Light dust must be wiped off a linear guide's rail before it gets to the greased balls in the block, and this part does that at each end of the block without adding more than 1 N of drag. From the middle plane and table face, the rail is 12 mm wide with its top at 5 mm and 0.4 mm edge chamfers; each side has a groove for 2.381 mm balls centred at 6.3 / 7.3 mm, with a 0.8 mm slot behind it that ends 4.25 mm from the middle. The groove is made of two arcs of 1.26 mm radius, each of which touches the ball at 45 degrees, and six 6 mm screw holes open in the rail's top. The block's end is 26.4 mm wide and reaches from 0.6 to 9.8 mm, with a recess 16.6 mm wide that goes down to 1 mm. The part is formed on a 0.4 mm steel plate that lies on the block's end, located by two 1.16 mm pins, 0.7 mm high, at 11 / 5.9 mm; screw heads 2.8 mm wide and 0.8 mm high must bear on that plate at 7.2 / 3.3 mm, and a grease needle enters at 0 / 3.3 mm. Rooms are at 5 to 60 °C, and 200,000 are needed a year.

Nitrile rubber stands grease and this temperature range, and it is cured directly on the primed plate, so the two need no fastening.

The seal is 1.3 mm thick, which sinks the screw heads by 0.1 mm. Pockets of 3 mm go down to the plate, so the heads clamp steel and not rubber.

A lip follows the rail's top, sides and ball grooves and is pressed on the top and sides by 0.08 mm. Only its outer 0.25 mm touches; behind that it is bevelled back at 30 degrees. A relief groove 0.7 mm deep runs behind the lip, so it can bend, which keeps the drag low. The lip is 0.25 mm thick over the rail's top, about 0.9 mm at its sides and up to 1.8 mm in the ball grooves, where it is stiffest. The drag itself has to be tested.

In the ball grooves the lip's arc has a radius of 1.27 mm about the groove's own centre at 6.3 / 7.3 mm, which presses by 0.07 to 0.08 mm throughout. An arc of the ball's radius, 1.19 mm, moved in by 0.08 mm, would press by 0.07 mm beside the slot but by only 0.01 mm at the groove's edges, and the 0.02 mm that the plate can shift on its pins would open a gap there. The larger arc adds some drag, so the drag has to be tested with it.

The lip cannot wipe the screw holes in the rail's top, so they have to be plugged flush once the rail is bolted down.

The slots are too narrow for a bending lip. A tongue 0.5 mm thick stands in each, 0.1 mm clear all round, and screens it without rubbing. A 1 mm hole lets the needle through.

The model, in CadQuery:

```python
"""End seal. The face that lies on the block's end is at Z = 0; Y runs from the table face toward the rail's foot."""

import math

import cadquery as cq

RAIL_W = 12
RAIL_H = 8
RAIL_CHAMFER = 0.4
HEIGHT = 13  # carriage top to rail foot
RAIL_Z = HEIGHT - RAIL_H
SLOT_X, SLOT_W = 4.25, 0.8  # the slot behind each ball groove
BALL_D = 2.381  # 3/32 inch; each set is chosen in 1 micron steps to take out the play
TRACK_X, TRACK_Z = 6.3, 7.3
BAND_Z = 1
WINDOW_R = 1
SCREW_X, SCREW_Z = 7.2, 3.3
SCREW_CLEAR = 1.8
CAP_W = 26.4
CAP_Z0 = 0.6
CAP_Z1 = 9.8
CAP_R = 0.6
CAP_BAND_W = 16.6
PILOT_X = 11
PILOT_Z = 5.9
PILOT_D = 1.2
PILOT_HOLE_DEPTH = 0.8
OIL_D = 1
SEAL_T = 1.3
SEAL_GAP = 0.4  # round the rail, at the lip's root
LIP_T, LIP_PRESS, LIP_BEVEL = 0.25, 0.08, 30
TONGUE_T, TONGUE_GAP = 0.5, 0.1  # screens the wire slot without touching it
RELIEF_X, RELIEF_W, RELIEF_DEPTH = 7.6, 0.8, 0.7  # groove behind the lip, which lets it bend
RELIEF_Z = 4.2  # its run across the rail's top
HEAD_CLEAR = 3  # pocket for each screw head
CORE_T, CORE_INSET, CORE_R = 0.4, 0.8, 0.5
CORE_WINDOW = [(8, 5.6), (5.6, 4.3)]  # from the leg's inner edge, under the screw head, to the bridge


def pair(x, y):
    return [(x, y), (-x, y)]


def rounded_block(width, height, radius, thickness, y=0, z=0):
    """Stands on y, with its back at z."""
    return (
        cq.Workplane("XY", origin=(0, y, z))
        .box(width, height, thickness, centered=(True, False, False))
        .edges("|Z")
        .fillet(radius)
    )


def bevelled(profile, depth):
    """Runs down from the profile and widens at the lip's bevel."""
    spread = depth * math.tan(math.radians(LIP_BEVEL))
    root = profile.offset2D(spread, "intersection")[0].moved(cq.Location((0, 0, -depth)))
    return cq.Workplane(obj=cq.Solid.makeLoft([profile, root], True))


def window(gap, thickness):
    """The opening that straddles the rail."""
    return rounded_block(RAIL_W + 2 * gap, RAIL_H, WINDOW_R, thickness, y=RAIL_Z - gap)


def cap_outline(thickness):
    """The same as that of the block's end."""
    half = CAP_BAND_W / 2
    band = (
        cq.Workplane("XY")
        .polyline([(-half - BAND_Z, 0), (half + BAND_Z, 0), (half, BAND_Z), (-half, BAND_Z)])
        .close()
        .extrude(thickness)
    )
    return rounded_block(CAP_W, CAP_Z1 - CAP_Z0, CAP_R, thickness, y=CAP_Z0).cut(band)


def core_corners():
    side, sole = CAP_W / 2 - CORE_INSET, CAP_Z1 - CORE_INSET
    half = [(side, BAND_Z + CORE_INSET), (side, sole), (CORE_WINDOW[0][0], sole), *CORE_WINDOW]
    return half + [(-x, z) for x, z in reversed(half)]


def make_seal_core():
    holes = (
        cq.Workplane("XY")
        .pushPoints(pair(SCREW_X, SCREW_Z))
        .circle(SCREW_CLEAR / 2)
        .pushPoints(pair(PILOT_X, PILOT_Z))
        .circle(PILOT_D / 2)
        .pushPoints([(0, SCREW_Z)])
        .circle(OIL_D / 2)
        .extrude(CORE_T)
    )
    return (
        cq.Workplane("XY")
        .polyline(core_corners())
        .close()
        .extrude(CORE_T)
        .edges("|Z")
        .fillet(CORE_R)
        .cut(holes)
    )


def seal_opening():
    """The rail's section, less what the lip presses on it and bevelled away behind its edge; and the pilots' holes."""
    side = RAIL_W / 2 - LIP_PRESS
    top = RAIL_Z + LIP_PRESS
    foot = top + RAIL_H
    track_x, track_r = TRACK_X, BALL_D / 2 + LIP_PRESS  # about the groove's own centre, to press on its edges too
    reach = math.sqrt(track_r**2 - (track_x - side) ** 2)
    edge = (
        cq.Workplane("XY", origin=(0, 0, SEAL_T - LIP_T))
        .moveTo(side - RAIL_CHAMFER, top)
        .lineTo(side, top + RAIL_CHAMFER)
        .lineTo(side, TRACK_Z - reach)
        .threePointArc((track_x - track_r, TRACK_Z), (side, TRACK_Z + reach))
        .lineTo(side, foot - RAIL_CHAMFER)
        .lineTo(side - RAIL_CHAMFER, foot)
        .lineTo(RAIL_CHAMFER - side, foot)
        .lineTo(-side, foot - RAIL_CHAMFER)
        .lineTo(-side, TRACK_Z + reach)
        .threePointArc((track_r - track_x, TRACK_Z), (-side, TRACK_Z - reach))
        .lineTo(-side, top + RAIL_CHAMFER)
        .lineTo(RAIL_CHAMFER - side, top)
        .close()
    )
    profile = edge.val()
    tongues = (  # a tongue stays in each wire slot
        cq.Workplane("XY", origin=(0, 0, SEAL_T))
        .pushPoints(pair(RAIL_W / 2, TRACK_Z))
        .slot2D(RAIL_W - 2 * (SLOT_X + TONGUE_GAP), SLOT_W - 2 * TONGUE_GAP)
        .extrude(-TONGUE_T)
    )
    pilots = (
        cq.Workplane("XY")
        .pushPoints(pair(PILOT_X, PILOT_Z))
        .circle(PILOT_D / 2)
        .extrude(PILOT_HOLE_DEPTH)
    )
    return (
        edge.extrude(LIP_T)
        .union(bevelled(profile, SEAL_T - LIP_T - CORE_T))
        .union(window(SEAL_GAP, CORE_T))
        .cut(tongues)
        .union(pilots)
    )


def lip_relief():
    """Runs all round behind the lip and leaves it a thin slanted wall."""
    z = SEAL_T - RELIEF_DEPTH
    groove = rounded_block(2 * RELIEF_X, RAIL_H, WINDOW_R, RELIEF_DEPTH, y=RELIEF_Z, z=z)
    lip = rounded_block(
        2 * (RELIEF_X - RELIEF_W), RAIL_H, WINDOW_R, RELIEF_DEPTH, y=RAIL_Z + LIP_PRESS - LIP_T, z=z
    )
    return groove.cut(bevelled(lip.faces(">Z").wires().val(), RELIEF_DEPTH))


outer_face = cq.Workplane("XY", origin=(0, 0, SEAL_T))
seal = (
    cap_outline(SEAL_T)
    .cut(seal_opening())
    .cut(make_seal_core())
    .cut(lip_relief())
    .copyWorkplane(outer_face)
    .pushPoints(pair(SCREW_X, SCREW_Z))  # the heads bear on the core
    .cboreHole(SCREW_CLEAR, HEAD_CLEAR, SEAL_T - CORE_T)
    .pushPoints([(0, SCREW_Z)])
    .hole(OIL_D)
)

result = seal
```
